This hollow piece joins a robot's roll shaft to its forearm, clamps the inner ring of the roll bearing and gives a lip seal its running surface. From the bearing's front face as datum: the ring is 90 mm in bore and 16 mm wide, the shaft fills its rear 11.8 mm and offers twelve M5 threads on an 80 mm circle; a seal for a 100 mm shaft lies 2 to 10 mm ahead, its housing ends at 10 mm, and the forearm has a 150 mm socket, 10 mm deep, with its floor 22 mm ahead and eight M8 screws on a 136 mm circle (from horizontal: 0, 17, 48, 132, 163, 180, 228 and 312°) and a 5 mm dowel 62 mm below the axis. A 53 mm tube and two cable looms need a way of at least 65 mm through it; it bears up to 1,020 N m of bending and 65 N m of twist, at 1,500 a year.

All its working faces are round and share one axis, so the hub is turned from C45. The seal track is ground.

Its rear spigot enters the bearing by 4 mm. With the shaft's 11.8 mm that leaves a 0.2 mm gap, so the twelve screws pull the hub's shoulder onto the ring and not onto the shaft. In bending the worst screw sees 4 × 1,020/(12 × 0.08) = 4.3 kN, well below the preload of a class 12.9 M5.

Next comes the 100 mm track, 12 mm long, with a cone that leads it into the seal lip. The flange behind the forearm is 149.86 mm across and 10 mm thick, and starts 2 mm clear of the seal's housing. The M8 threads go right through it.

The bore is 70 mm for tube and looms. At the front it opens to 90 mm over 6 mm, which sinks the M5 heads below the face that the forearm bears on.

CAD program (build123d, mm):

```python
"""Roll hub. z = 0 is the spigot's rear end, 4 mm behind the bearing's front face; Z points forward to the forearm, and Y up."""

from collections import namedtuple
from itertools import accumulate
from math import acos, atan2, cos, dist, pi, radians, sin, tan
from build123d import *

Holes = namedtuple("Holes", "kind side at spots d depth")  # kind: drill, ream, tap, or sink (a counterbore)
Seat = namedtuple("Seat", "side at spot d depth cored island", defaults=(0, 0))  # cored: the hole that is already there
Facing = namedtuple("Facing", "side at low high stock")  # leaves the face at `at` between two corners
Slots = namedtuple("Slots", "side at lines width depth")
Slit = namedtuple("Slit", "side at low high width")  # sawn in from the edge at `low`; its lower face lies at `at`
Round = namedtuple("Round", "outside inside tracks", defaults=((), ()))  # steps of (diameter, length) from z = 0 up; the diameters that lip seals run on
Ring = namedtuple("Ring", "bore outside width")


def polar(radius, angle, centre=(0, 0)):
    return centre[0] + radius * cos(radians(angle)), centre[1] + radius * sin(radians(angle))


def bolt_circle(d, count, start=0, centre=(0, 0), cluster=(0,)):
    return [polar(d / 2, start + 360 * k / count + step, centre) for k in range(count) for step in cluster]


def bolt_square(width, height, centre=(0, 0)):
    return [(centre[0] + i * width / 2, centre[1] + j * height / 2) for i, j in ((-1, -1), (1, -1), (1, 1), (-1, 1))]


def shifted(spots, centre, angle=0):
    return [polar(v, angle + 90, polar(u, angle, centre)) for u, v in spots]


CENTRE = (0, 0)
PITCH = {3: 0.5, 4: 0.7, 5: 0.8, 6: 1, 8: 1.25, 10: 1.5, 12: 1.75, 16: 2}
TAP_DRILL = {3: 2.5, 4: 3.3, 5: 4.2, 6: 5, 8: 6.8, 10: 8.5, 12: 10.2, 16: 14}
CLEAR = {3: 3.4, 4: 4.5, 5: 5.5, 6: 6.6, 8: 9, 10: 11, 12: 13.5, 16: 18}
DRILL_POINT, TAP_RUN_OUT = 140, 2  # degrees; pitches
FIT = 0.04
LEAD_IN = 0.5
BACKLASH = 0.08
WIDE_FIT = 0.14  # the play of a large pilot in a milled seat
DOWEL_D = 5
ROLL_BEARING = Ring(90, 130, 16)
HUB_SEAL = Ring(100, 120, 8)
SEAL_CONE = (1.6, 3)  # drop and length: a 28 degree cone, 3.2 under size at its start, leads each track into its lip
ROLL_BORE, HUB_D, HUB_SPOTS = 70, 150, bolt_circle(80, 12)
ARM_SPOTS, JACK_SPOTS = ([polar(68, angle) for angle in angles] for angles in ((0, 17, 163, 180, 48, 132, 228, 312), (-17, 197)))
ARM_DOWEL = [(0, -62)]
ROLL_HUB = Round([(ROLL_BEARING.bore - FIT, 4), (HUB_SEAL.bore, 12), (HUB_D - WIDE_FIT, 10)], [(ROLL_BORE, 20), (90, 6)], [HUB_SEAL.bore])
ROLL_HUB_CUTS = {
    "screws": Holes("drill", "+Z", 20, HUB_SPOTS, CLEAR[5], 21),
    "arm threads": Holes("tap", "+Z", 26, ARM_SPOTS, 8, 13), "dowel": Holes("ream", "+Z", 26, ARM_DOWEL, DOWEL_D, 6),
}
WAY = {"+X": Vector(1, 0, 0), "-X": Vector(-1, 0, 0), "+Y": Vector(0, 1, 0), "-Y": Vector(0, -1, 0), "+Z": Vector(0, 0, 1), "-Z": Vector(0, 0, -1)}


def plane(axis, at):
    return {"X": Plane.YZ.offset(at), "Y": Plane.XZ.offset(-at), "Z": Plane.XY.offset(at)}[axis]


def mount(side, at, spot=CENTRE, angle=0):
    """The place on a face, with z toward that side and x at the angle in the sketch."""
    sketch = plane(side[1], at)
    origin = sketch.from_local_coords(spot)
    return Plane(origin, sketch.from_local_coords(polar(1, angle, spot)) - origin, WAY[side]).location


def oblong(width, height, r=0, centre=CENTRE, angle=0):
    return [(*spot, r) for spot in shifted(bolt_square(width - 2 * r, height - 2 * r), centre, angle)]


def grown(circles, by):
    return [(u, v, r + by) for u, v, r in circles]


def tangents(circles):
    """Where an outline that wraps the circles meets each, crowns it and leaves it."""
    normals = [atan2(b[1] - a[1], b[0] - a[0]) - acos((a[2] - b[2]) / dist(a[:2], b[:2])) for a, b in zip(circles, circles[1:] + circles[:1])]
    arcs = []
    for (u, v, r), meets, leaves in zip(circles, normals[-1:] + normals, normals):
        swept = (leaves - meets) % (2 * pi) - (2 * pi if r < 0 else 0)
        arcs.append([(u + r * cos(meets + part * swept), v + r * sin(meets + part * swept)) for part in (0, 0.5, 1)])
    return arcs


def outline(circles):
    with BuildSketch() as sketch:
        if len(circles) == 1:
            with Locations(circles[0][:2]):
                Circle(circles[0][2])
        else:
            arcs = tangents(circles)
            with BuildLine():
                for circle, arc, following in zip(circles, arcs, arcs[1:] + arcs[:1]):
                    if circle[2]:
                        ThreePointArc(*arc)
                    Line(arc[2], following[0])
            make_face()
    return sketch.face()


def pad(axis, circles, start, end, edge=(0, 0), draft=0, mode=Mode.ADD):
    """An extrusion that narrows toward its end by the draft, with an edge radius at its start and its end."""
    with BuildPart() as feature:
        first = plane(axis, start) * outline(circles)
        if draft:
            loft([first, plane(axis, end) * outline(grown(circles, -abs(end - start) * tan(radians(draft))))], ruled=True)
        else:
            extrude(first, end - start, dir=WAY["+" + axis])
        for at, radius in zip((start, end), edge):
            if radius:
                fillet([e for e in feature.edges() if abs((e @ 0.5).dot(WAY["+" + axis]) - at) < 0.001], radius)
    add(feature.part, mode=mode)


def pocket(axis, circles, start, end, edge=(0, 0), draft=0):
    pad(axis, circles, start, end, edge, draft, Mode.SUBTRACT)


def contour(steps, way, lead_in=LEAD_IN, tracks=()):
    """(radius, z) along turned steps, outside (way 1) or in a bore (-1), with a lead-in on each exposed corner, and a cone on a seal track's."""
    points = []
    for k, ((d, length), top) in enumerate(zip(steps, accumulate(length for _, length in steps))):
        drops = [way * (d - steps[j][0]) / 2 if 0 <= j < len(steps) else d for j in (k - 1, k + 1)]
        (low, rise), (high, fall) = ((0, 0) if drop <= 0.2 else SEAL_CONE if d in tracks else 2 * [min(lead_in, drop, 0.4 * length)] for drop in drops)
        points += [(d / 2 - way * low, top - length)] * bool(low) + [(d / 2, top - length + rise), (d / 2, top - fall)] + [(d / 2 - way * high, top)] * bool(high)
    return points


def turned(shape, start=0, lead_in=LEAD_IN, mode=Mode.ADD):
    outside = contour(shape.outside, 1, lead_in, shape.tracks)
    inside = contour(shape.inside, -1, lead_in) or [(0, 0), (0, outside[-1][1])]
    with BuildSketch(Plane.XZ.shift_origin((0, 0, start))) as section:
        Polygon(*outside, *inside[::-1], align=None)
    revolve(section.sketch, Axis.Z, mode=mode)


def cut_teeth(gear):
    """Involute teeth of 20 degrees, one of them on +X."""
    pitch = gear.module * gear.teeth / 2
    base, root, past = pitch * cos(radians(20)), pitch - 1.25 * gear.module, pitch + 1.1 * gear.module
    involute = lambda r: tan(acos(base / r)) - acos(base / r)
    half_gap = lambda r: (pi / 2 / gear.teeth + BACKLASH / 2 / pitch - involute(pitch) + involute(max(r, base))) * 180 / pi
    radii = [max(base, root) + (past - max(base, root)) * part for part in (0, 0.15, 0.4, 0.7, 1)]
    with BuildSketch() as gap:
        with BuildLine():
            for hand in (1, -1):
                Spline(*[polar(r, hand * half_gap(r)) for r in radii])
                if root < base:
                    Line(polar(root, hand * half_gap(root)), polar(base, hand * half_gap(base)))
            for r in (root, past):
                Line(polar(r, half_gap(r)), polar(r, -half_gap(r)))
        make_face()
    gaps = [Pos(0, 0, gear.start) * Rot(0, 0, 360 * (k + 0.5) / gear.teeth) * gap.face() for k in range(gear.teeth)]
    extrude(gaps, gear.end - gear.start, dir=(0, 0, 1), mode=Mode.SUBTRACT)


def cut_keyway(key, start, end):
    pocket("Z", oblong(key.reach, key.width, 0, (key.reach / 2, 0)), start, end)


def pilot_hole(holes):
    """Diameter and depth of what is drilled first."""
    if holes.kind == "tap":
        return TAP_DRILL[holes.d], holes.depth + TAP_RUN_OUT * PITCH[holes.d]
    return (round(holes.d - 0.2, 1), holes.depth + 1) if holes.kind == "ream" else (holes.d, holes.depth)


def machine(cuts, slant=Location()):
    """Takes the faces, seats, slots and holes of a list off the part, all at once; holes in a slanted face are given from its place."""
    chips = []
    for cut in cuts.values():
        axis = cut.side[1]
        if isinstance(cut, (Facing, Slit)):
            (u0, v0), (u1, v1), height = cut.low, cut.high, cut.width if isinstance(cut, Slit) else cut.stock + 1
            field = plane(axis, cut.at) * outline([(u0, v0, 0), (u1, v0, 0), (u1, v1, 0), (u0, v1, 0)])
            chips.append(Solid.extrude(field, WAY[cut.side] * height))
        elif isinstance(cut, Slots):
            slots = [plane(axis, cut.at) * outline([(*end, cut.width / 2) for end in line]) for line in cut.lines]
            chips += [Solid.extrude(slot, -WAY[cut.side] * cut.depth) for slot in slots]
        else:
            r = cut.d / 2
            if isinstance(cut, Seat):
                mouth = [(r, -LEAD_IN), (r + LEAD_IN, 0)] if has_lead_in(cuts, cut) else [(r, 0)]
                section, spots = [(cut.island / 2, 0), (cut.island / 2, -cut.depth), (r, -cut.depth), *mouth], [cut.spot]
            else:
                d, depth = pilot_hole(cut)
                point = 0 if cut.kind == "sink" else d / 2 / tan(radians(DRILL_POINT / 2))
                step = [(d / 2, -cut.depth), (r, -cut.depth)] if d < cut.d else []
                section, spots = [(0, 0), (0, -depth - point), (d / 2, -depth), *step, (r, 0)], cut.spots
            tool = Solid.revolve(Plane.XZ * outline([(*corner, 0) for corner in section]), 360, Axis.Z)
            chips += [slant * mount(cut.side, cut.at, spot) * tool for spot in spots]
    if chips:
        add(chips, mode=Mode.SUBTRACT)


def has_lead_in(cuts, seat):
    """Every seat that takes a bearing, seal, pilot or bush has a chamfered mouth."""
    return any(cut is seat and name.endswith("seat") for name, cut in cuts.items())


shape = ROLL_HUB
cuts = ROLL_HUB_CUTS
teeth = None
key = None

with BuildPart() as piece:
    turned(shape)
    if teeth:
        cut_teeth(teeth)
    if key:
        cut_keyway(key, 0, sum(length for _, length in shape.outside))
    machine(cuts or {})

result = piece.part
```
